Inside a micrometer head, this part turns with the thimble and advances over a 25 mm range at 0.5 mm a turn to push a stage, bearing on the flat end of a hardened 3.5 mm roller. Measured from the barrel's front face, a 5 mm bronze bush fills the first 10 mm and an M6 x 0.5 nut lies from 43 to 58.5 mm; at zero reading the tip stands 27 mm ahead of that face, and the thimble's 5 mm long hub begins 59 mm behind it, with a 1:10 bore that is 5.28 mm at its front and is drawn on by an M2.5 screw through the end cap. The thimble must be settable to zero at any angle, and 0.3 N m on it against a stop must leave no dent; we need 400 a year, for dry laboratory air.

At a thread friction of 0.15, 0.3 N m becomes 2 x 0.3 / (0.00568 x 0.202), about 520 N at the tip. On the flat roller an R6 crown then sees about 3.3 GPa, below the 4.2 GPa that dents hardened steel. Pressure rises as the radius falls to the power 2/3, so an R4 crown would reach 4.4 GPa.

O1 tool steel is turned and threaded oversize, hardened, then ground on crown, guide and thread, which removes the distortion of hardening. A film of oil is enough in dry air.

The plain guide is 4.97 mm across, for 0.03 mm of play in the bush. The thread starts 42 mm from the tip and stays 5 mm behind the bush at full reach. Its 43 mm length keeps at least 15 mm of the 15.5 mm nut engaged over the 25 mm range.

A keyless 1:10 cone lets the thimble be zeroed at any angle. The spindle ends 0.5 mm inside the hub, so the screw pulls the thimble tight before the cap can bottom.

The part in build123d (millimetres):

```python
"""Spindle. Crown, guide and M6 x 0.5 screw are hardened and ground.

z runs from the tip toward the thimble; at zero reading the barrel's front face lies at z = 27.
"""

from math import sqrt
from build123d import *

GUIDE_D = 5
SPINDLE_D, SCREW_D, PLAIN_L, SPINDLE_L = GUIDE_D - 0.03, 6, 42, 90.5
TIP_R = 6  # the hard crown bears the 520 N of a firm run into the stop, at 3.3 GPa
TIP_SAG = TIP_R - sqrt(TIP_R**2 - SPINDLE_D**2 / 4)
CONE_L, CONE_D, CONE_TAPER, END_HOLE = 4.5, 5.3, 1 / 10, 10

cone, guide, crest, neck = SPINDLE_L - CONE_L, SPINDLE_D / 2, SCREW_D / 2, CONE_D / 2
with BuildPart() as p:
    with BuildSketch(Plane.XZ):
        with BuildLine():
            side = Polyline((guide, TIP_SAG), (guide, PLAIN_L), (crest, PLAIN_L + crest - guide), (crest, cone - 1), (neck, cone - 0.6),
                            (neck, cone), (neck - CONE_L * CONE_TAPER / 2, SPINDLE_L), (0, SPINDLE_L), (0, 0))
            TangentArc(side @ 1, side @ 0, tangent=(1, 0))
        make_face()
    revolve(axis=Axis.Z)
    with Locations((0, 0, SPINDLE_L)):
        Hole(2.5 / 2, END_HOLE)

result = p.part
```
